- Two of these together grip the round drive pod that carries a thruster on an underwater vehicle.
- The pod is an aluminium cylinder, 86 mm in diameter and 74 mm long. An O-ring joint lies within 8 mm of its rim, and must stay round.
- Bracket plates lie on one or both sides, on faces 8 mm from the pod's axis. Their M6 holes are 62 mm from the axis, 8 and 26 mm from the rim.
- Where there is no plate, the same bolt positions only close the grip. Every bolt passes through both ears and ends in a lock nut with a nylon ring; its head may lie on either side.
- The propeller's axis lies 120 mm beyond the rim. It thrusts with 130 N across the pod, either way.
- Sea water. The thruster must come off without disturbing its seals.
- 24 a year, all alike if possible.

All pieces can be alike if each half has one plain ear and one threaded ear: turned to face each other, plain always meets thread. I mill them from 6061-T6 in two set-ups.

The half ring is 8 mm thick round the pod and 34 mm long. Thrust at the propeller makes 130 N × 137 mm = 18 N m at the clamp's middle. Over two thirds of its length that is a couple of about 0.8 kN.

The ears' outer faces lie 8 mm from the axis, where the brackets bear, and 6.2 mm fillets lead into the ring. Each ear has two holes, 18 mm apart.

The halves leave a 1.6 mm gap. At one pair of ears a washer fills it, so those bolts can be tight; the other pair squeezes the pod. A light 1.5 N m there is about 1.25 kN per bolt, and spares the seal under the clamp. That is for a free thread. With the head on the plain ear, the bolt gets its 1.5 N m in the threaded ear before the nut goes on, and the head is then held. With the head on the threaded ear, only the nut can squeeze, and its nylon ring may take up to 3 N m by itself: read the torque that turns the nut before it seats, and add 1.5 N m to that, or the pod may be left loose.

The part in OpenSCAD (millimetres):

```openscad
// Pod clamp.

$fn = 192;

POD_FROM = 120;
POD_R = 43;
CLAMP_W = 34;
CLAMP_R = 51;
EAR_T = 8;
EAR_GAP = 0.8;
EAR_R = 62;
EAR_HOLES = [POD_FROM + 8, POD_FROM + 26];
EAR_FILLET = 6.2;
CLEAR_M6 = 6.6;
TAPPED_M6 = 6;
eps = 0.01;

module plan() {
    intersection() {
        difference() {
            // round the inner corners between the ears and the ring
            offset(r = -EAR_FILLET) offset(delta = EAR_FILLET) {
                circle(CLAMP_R);
                square([2 * EAR_T, 2 * EAR_R + 18], center = true);
            }
            circle(POD_R);
        }
        translate([EAR_GAP, -EAR_R - 10])
            square([CLAMP_R, 2 * EAR_R + 20]);
    }
}

module clamp() {
    difference() {
        linear_extrude(CLAMP_W) plan();

        // the tapped ear of each half faces the other's plain one
        for (ear = [[-1, CLEAR_M6], [1, TAPPED_M6]], z = EAR_HOLES)
            translate([0, ear[0] * EAR_R, z - POD_FROM])
                rotate([0, 90, 0])
                    cylinder(d = ear[1], h = EAR_T + eps);
    }
}

clamp();
```
